Please design the small central stop of a magnet piston. It sits in the floor of a recess in the piston's steel core and lands on the flat end of a steel post, 6.8 mm across.

From the recess floor, the core has a blind hole of 3 mm diameter, 1.5 mm deep. The last 0.7 mm of it is widened to 3.4 mm. The stop has to touch the post while core and post are still 0.5 mm apart. Its share of the thrust is about 50 N at proof pressure, and in service it lands 20 times a minute.

It must hold in its hole by itself, because the air flow changes direction at every stroke. There is pneumatic grease about, and the temperature runs from -10 to 60 °C. Order quantity is 3,000 a year.

The hole and the 0.5 mm stand-off give a plug 3 mm across and 2 mm long. A 3.4 mm bead on its last 0.7 mm snaps into the widened bottom. It has to squeeze by 0.2 mm a side on the way in, so its end has a 0.3 mm chamfer. No glue is needed, and the bead keeps it there when the air reverses.

The landing end is rounded by 0.2 mm, which leaves a flat of 2.6 mm, or 5.3 mm². At 50 N that is 9.4 MPa. That is a lot for a soft rubber, so I take TPU of 95 Shore A. It is still elastic enough to snap in, and it stands grease.

Injection moulding, with the mould parted under the bead, forms the plug in one shot.

The model, in build123d:

```python
"""Plug damper, from its landing end at z = 0 up to the bead's end; the core's recess floor is at z = 0.5."""

from build123d import *

LEAD = 0.3  # lead-in chamfer
EDGE = 0.2  # broken edge
BEAD_T = 0.7
PLUG_D, PLUG_BEAD_D, PLUG_L = 3, 3.4, 2


def half_section(*points):
    """The sketch of a round piece, from (diameter, z) corners."""
    with BuildSketch(Plane.XZ) as section:
        with BuildLine():
            Polyline([(d / 2, z) for d, z in points], close=True)
        make_face()
    return section.sketch


def rim(part, d, z):
    """The round edge of that diameter at that height."""
    return [e for e in part.edges().filter_by(GeomType.CIRCLE) if abs(2 * e.radius - d) < 1e-4 and abs(e.arc_center.Z - z) < 1e-4]


bead = PLUG_L - BEAD_T
with BuildPart() as plug:
    revolve(half_section((0, 0), (PLUG_D, 0), (PLUG_D, bead), (PLUG_BEAD_D, bead), (PLUG_BEAD_D, PLUG_L), (0, PLUG_L)), Axis.Z)
    chamfer(rim(plug, PLUG_BEAD_D, PLUG_L), LEAD)
    fillet(rim(plug, PLUG_D, 0), EDGE)

result = plug.part
```
